- This part joins a delta robot's upper arm to its shoulder reducer.
- Datum: the centre of the reducer's output face. The face has a 40 mm recess and twelve places on a 63 mm circle: eleven M6 threads, 12 mm deep, and one 6 mm pin hole, opposite the arm.
- The arm is a carbon tube, 54 mm outside and 50 inside. Its axis crosses the shoulder axis at a right angle, 31 mm from the face. It must be bare from 97 mm outward. Two rings bonded inside it, 65 and 85 mm from the shoulder axis, have three M4 threads each: toward the reducer, away from it and on top, with the arm level and the reducer on its right as seen from the shoulder.
- The load acts 355 mm from the shoulder axis. Peak torque is 275 N m, reversing at every pick.
- A wall stands 50 mm from the shoulder axis.
- A snap cover closes the outer side: rim 76.7 mm across and 1.5 thick, body 74.3, a 75.3 mm bead 12 mm deep, skirt 14.5 long.
- Low mass matters, as the part swings. 900 a year.

The load reverses, so the shape is about fatigue and smooth force flow. Investment casting in A356 gives a hollow drum and a blended neck in one piece; the seats are then milled.

The drum is 82 mm across, which clears the wall by 9 mm, and 62 wide. Eleven M6 × 50 screws run through a solid ring 16 mm thick. At 9 kN each and a friction of 0.12 they hold 11 × 9,000 × 0.12 × 0.0315 = 374 N m, above the 275 asked. Inside the ring the metal thins to an 8 mm web with a 26 mm hole.

The tube is bonded into a 54.2 mm bore, with two rows of cross screws. Its neck is 61 mm across, swells by 8° toward the drum and blends in with R10. At the first screw row, peak torque gives a nominal 29 MPa or so, against an endurance near 60; the holes' edges see more, and are to be fatigue tested. The neck ends at 93 mm.

The model, in CadQuery:

```python
"""Arm hub. The origin is where the tube's axis crosses the shoulder axis: the reducer's face lies at x = -31, and the tube runs toward -y."""

import math
import cadquery as cq

CLEAR = {4: 4.5, 6: 6.6}
LEAD, SLIP, GLUE = 0.5, 0.03, 0.2  # lead-in chamfer; play of a spigot and room for adhesive, on the diameter
RECESS, OUTPUT_CIRCLE, OUTPUT_M, PLACES = 40, 63, 6, 12
HUB_D, HUB_W, HUB_POCKET, HUB_FLOOR, HUB_PILOT_H, HUB_EYE = 82, 62, 74.5, 40, 5, 26  # to the reducer's ISO 9409-1-63 face
HUB_CORE, HUB_WEB, HUB_CORNER = 50, 8, 4  # the screws run through a ring 16 thick, which carries the neck
HUB_RIM_D, HUB_RIM_T, HUB_BEAD_D, HUB_BEAD_AT, HUB_SKIRT = 77, 1.5, 75.3, 11.5, 14.5  # the cap snaps into a groove
NECK_D, NECK_END = 61, 93
NECK_FLARE, FLARE_ANGLE, NECK_BLEND, NECK_SEAT, NECK_CORNER = 61, 8, 10, 45, 3  # the neck swells toward the drum and blends into it
TUBE_D = 54
INSERT_ROWS = (65, 85)


def rod(d, start, end):
    """A cylinder on the shoulder axis, from one x to another."""
    return cq.Workplane("YZ", origin=(start, 0, 0)).circle(d / 2).extrude(end - start)


def hub_skin():
    root = NECK_D / 2 + NECK_FLARE * math.tan(math.radians(FLARE_ANGLE))
    neck = (
        cq.Workplane("XY")
        .polyline([(0, 0), (root, 0), (NECK_D / 2, -NECK_FLARE), (NECK_D / 2, -NECK_END), (0, -NECK_END)])
        .close()
        .revolve(360, (0, 0, 0), (0, 1, 0))
    )
    return (
        cq.Workplane("YZ")
        .circle(HUB_D / 2)
        .extrude(HUB_W, both=True)
        .union(neck)
        .edges("%BSPLINE")
        .fillet(NECK_BLEND)
        .intersect(cq.Workplane("XY").box(HUB_W, 3 * NECK_END, 2 * HUB_D))
    )


face = -HUB_W / 2
spigot = rod(RECESS - SLIP, face - HUB_PILOT_H, 0).faces("<X").edges().chamfer(LEAD)
room = rod(HUB_CORE, face + HUB_WEB, HUB_W).faces("<X").edges().fillet(HUB_CORNER)

seat_r = (TUBE_D + GLUE) / 2
seat = (
    cq.Workplane("XY")
    .moveTo(0, -NECK_SEAT)
    .lineTo(seat_r - NECK_CORNER, -NECK_SEAT)
    .tangentArcPoint((seat_r, -NECK_SEAT - NECK_CORNER), relative=False)
    .lineTo(seat_r, -NECK_END + LEAD)
    .lineTo(seat_r + LEAD, -NECK_END)
    .lineTo(0, -NECK_END)
    .close()
    .revolve(360, (0, 0, 0), (0, 1, 0))
)

# A reducer's output face has a thread at every place but one, which takes the dowel.
step = 360 / PLACES
screws = (
    cq.Workplane("YZ", origin=(face, 0, 0))
    .polarArray(OUTPUT_CIRCLE / 2, step, 360 - 2 * step, PLACES - 1)
    .circle(CLEAR[OUTPUT_M] / 2)
    .extrude(HUB_FLOOR)
)
dowel = (
    cq.Workplane("XY", origin=(face, OUTPUT_CIRCLE / 2, 0))
    .polyline([(0, 0), (0, 3), (10, 3), (10, 2.9), (11, 2.9), (11 + 0.36 * 2.9, 0)])
    .close()
    .revolve(360, (0, 0, 0), (1, 0, 0))
)

# The neck's screws enter from both sides and from above.
side_screws = (
    cq.Workplane("YZ")
    .pushPoints([(-y, 0) for y in INSERT_ROWS])
    .circle(CLEAR[4] / 2)
    .extrude(NECK_D, both=True)
)
top_screws = (
    cq.Workplane("XY")
    .pushPoints([(0, -y) for y in INSERT_ROWS])
    .circle(CLEAR[4] / 2)
    .extrude(NECK_D)
)

result = (
    hub_skin()
    .union(spigot)
    .cut(rod(HUB_POCKET, face + HUB_FLOOR, HUB_W))
    .cut(rod(HUB_RIM_D, HUB_W / 2 - HUB_RIM_T, HUB_W))
    .cut(rod(HUB_BEAD_D + 0.3, HUB_W / 2 - HUB_SKIRT, HUB_W / 2 - HUB_BEAD_AT))
    .cut(rod(HUB_EYE, -HUB_W, 0))
    .cut(room)
    .cut(seat)
    .cut(screws)
    .cut(dowel)
    .cut(side_screws)
    .cut(top_screws)
)
```
